The vertical slide of a bench router carries its own motor on top. Design the plate between them.

Take the lead screw's axis as datum.
- Below, the slide's face is an 80 × 20 mm profile standing 25 to 45 mm in front of the axis. Its top end has M5 threads 35 mm in front, at ±10 and ±30 mm to the sides. It is the only support.
- Above sits a motor 56.4 mm square, 1.05 kg, with a 38.1 mm pilot 1.6 mm high and M5 clearance holes on a 47.14 mm square. Its flange is 5 mm thick and takes screws from above. Holding torque is 1.9 N m.
- A 20 mm coupling turns directly under the motor.
- Sheet covers run along both sides, out to ±42 mm, and back to 29 mm behind the axis. Their top edges should be closed off.
- Screw thrust goes elsewhere. 2,000 a year.

Thrust bypasses this plate, so it has only the motor's weight and torque to hold. The motor's 10.3 N acts 35 mm behind the fixing screws. That is 0.36 N m on a section weakened by four counterbores, about 0.7 MPa at 8 mm thickness. The 1.9 N m of torque puts under 30 N on the outermost screw.

So 8 mm is chosen for its threads: M5 screws through the 5 mm motor flange get 7 mm of hold.

The outline is 84 × 74 mm, from the face's front to the covers' back edges, and closes both covers. Four M5 screws go down into the profile, their heads in counterbores 5.5 mm deep just ahead of the motor.

A 38.3 mm bore right through centres the motor's pilot and leaves ample room round the coupling. The blank is sawn from 6061-T6 flat bar. Bore and threads are milled in one set-up, so the motor sits true to the plate. The plate itself can shift 0.25 mm each way on its 5.5 mm fixing holes, so those four screws are tightened last, with the motor on and its coupling engaged, to line the motor up with the screw.

CAD program (build123d, mm):

```python
"""Z top."""

from build123d import *

CELL = 20
SLOT_PITCHES = (-30, -10, 10, 30)
CLEAR = {3: 3.4, 4: 4.5, 5: 5.5}
CBORE_D = 9.5
CBORE_H = 5.5
MOTOR_HOLES = 47.14
MOUNT_BORE = 38.3
Z_FACE_Y = 305
Z_SCREW_Y = 350
Z_PLATE_W, Z_PLATE_L, Z_PLATE_T = 84, 74, 8
Z_CELL_Y, Z_PLATE_BACK = Z_FACE_Y + CELL / 2 - Z_SCREW_Y, Z_FACE_Y + Z_PLATE_L - Z_SCREW_Y  # from the screw
MOTOR_SQUARE = [(u * MOTOR_HOLES / 2, v * MOTOR_HOLES / 2) for u in (-1, 1) for v in (-1, 1)]
Z = Vector(0, 0, 1)


def span(x0, x1, y0, y1):
    """A rectangle by its sides, as a sketch."""
    with BuildSketch() as sketch:
        with Locations(((x0 + x1) / 2, (y0 + y1) / 2)):
            Rectangle(abs(x1 - x0), abs(y1 - y0))
    return sketch.sketch


def z_end_blank():
    """The plate with its four fixing holes; the upper face, under the motor, is z = 0, and y runs back from the screw's axis."""
    with BuildPart() as blank:
        extrude(span(-Z_PLATE_W / 2, Z_PLATE_W / 2, Z_PLATE_BACK - Z_PLATE_L, Z_PLATE_BACK), Z_PLATE_T, dir=-Z)
        with Locations(*[(x, Z_CELL_Y) for x in SLOT_PITCHES]):
            CounterBoreHole(CLEAR[5] / 2, CBORE_D / 2, CBORE_H)
    return blank.part


with BuildPart() as top:
    add(z_end_blank())
    Hole(MOUNT_BORE / 2)  # takes the NEMA 23 pilot
    with Locations(*MOTOR_SQUARE):
        Hole(2.5)

result = top.part
```
